One part is to do two jobs at the rear end of a motor shaft: clamp the stack of bearings and rotor hub on the shaft, and carry the motor's encoder magnet.

The shaft ends in an M35 x 0.5 thread, from 18 to 22.9 mm above the module's rear face. The last bearing's inner ring has its rear face at 23.5 and is 38.7 mm across; touch nothing outside it. A fixed lip of 40 mm bore surrounds the shaft from 20.3 to 21.3, with a wave spring of 39.2 mm bore above it. Below the lip there is a room 57 mm wide, down to a circuit board at 16.6.

The magnet ring is 42 x 55 x 1 mm and is bonded on. Its tracks face the rear at 17.8, only 0.3 mm from a sensor. Shaft speed is up to 4,040 rpm. The part must come off for service, with access only from the rear.

A sensor gap of 0.3 mm leaves no room for wobble. Thread, clamping face and magnet seat are therefore cut in one chucking, the seat with a grooving tool from behind the disc, so the part pulls up square and the magnet runs true. It is then parted off, and the slots are milled. Free-cutting steel suits the fine thread and backs the magnet's field.

A sleeve of 38.6 mm passes the 40 mm lip and presses on the inner ring alone. Below the lip it widens to a disc, 55 mm across and 1 mm thick, with 0.5 mm of air above and 1 mm round it. The magnet lies against the disc and centres on a 41.95 mm step.

That step reaches 0.5 mm past the magnet, to 17.3, still 0.7 mm from the board. Two slots across it, 3.5 mm wide and 1.2 deep, take a socket from the rear, so the tool never bears on the magnet. The thread goes on with medium threadlocker, which the socket can still break loose. Without it the motor's reversals could turn the nut back: any turn shifts the encoder's angle, and 0.6 of a turn brings the magnet onto the sensor.

The model, in build123d:

```python
"""Motor encoder hub. Screwed onto the shaft, M35 x 0.5, by a slotted socket, as the nut of bearings and rotor hub, while a mandrel holds the shaft by its bore"""

from build123d import *

LEAD = 0.3
BREAK = 0.2
BOND = 0.05
REAR_BEARING, REAR_Z = (35, 47, 7), 23.5  # 6807
COVER_Z = 15
MAGNET_BORE, MAGNET_D, TRACK_T, DISC_T = 42, 55, 1, 1
MOTOR_GAP = 0.3
SENSOR_T = 0.9
SENSOR_BOARD_T = 1.6
NUT_Z, NUT_D, NUT_SLOT_W, NUT_SLOT_DEPTH = 17.3, 38.6, 3.5, 1.2
SENSOR_BOARD_TOP = COVER_Z + SENSOR_BOARD_T
MOTOR_MAGNET_Z = SENSOR_BOARD_TOP + SENSOR_T + MOTOR_GAP
MOTOR_DISC_Z = MOTOR_MAGNET_Z + TRACK_T
UP = (Align.CENTER, Align.CENTER, Align.MIN)


def chamfered(outline):
    """The corners (diameter, z) of a turned outline; a third number chamfers that corner."""
    corners = [Vector(d / 2, z) for d, z, *_ in outline]
    points = []
    for k, corner in enumerate(corners):
        if len(outline[k]) > 2:
            points += [corner + (other - corner).normalized() * outline[k][2] for other in (corners[k - 1], corners[(k + 1) % len(corners)])]
        else:
            points.append(corner)
    return [(2 * p.X, p.Y) for p in points]


def half_section(outline):
    with BuildSketch(Plane.XZ) as section:
        with BuildLine():
            Polyline(*[(d / 2, z) for d, z in chamfered(outline)], close=True)
        make_face()
    return section.sketch


MOTOR_HUB_OUTLINE = [
    (REAR_BEARING[0], NUT_Z), (MAGNET_BORE - BOND, NUT_Z, LEAD), (MAGNET_BORE - BOND, MOTOR_DISC_Z), (MAGNET_D, MOTOR_DISC_Z),
    (MAGNET_D, MOTOR_DISC_Z + DISC_T, BREAK), (NUT_D, MOTOR_DISC_Z + DISC_T), (NUT_D, REAR_Z, BREAK), (REAR_BEARING[0], REAR_Z)]

with BuildPart() as hub:
    revolve(half_section(MOTOR_HUB_OUTLINE), Axis.Z)
    with Locations((0, 0, NUT_Z)):
        Box(MAGNET_D, NUT_SLOT_W, NUT_SLOT_DEPTH, align=UP, mode=Mode.SUBTRACT)

result = hub.part
```
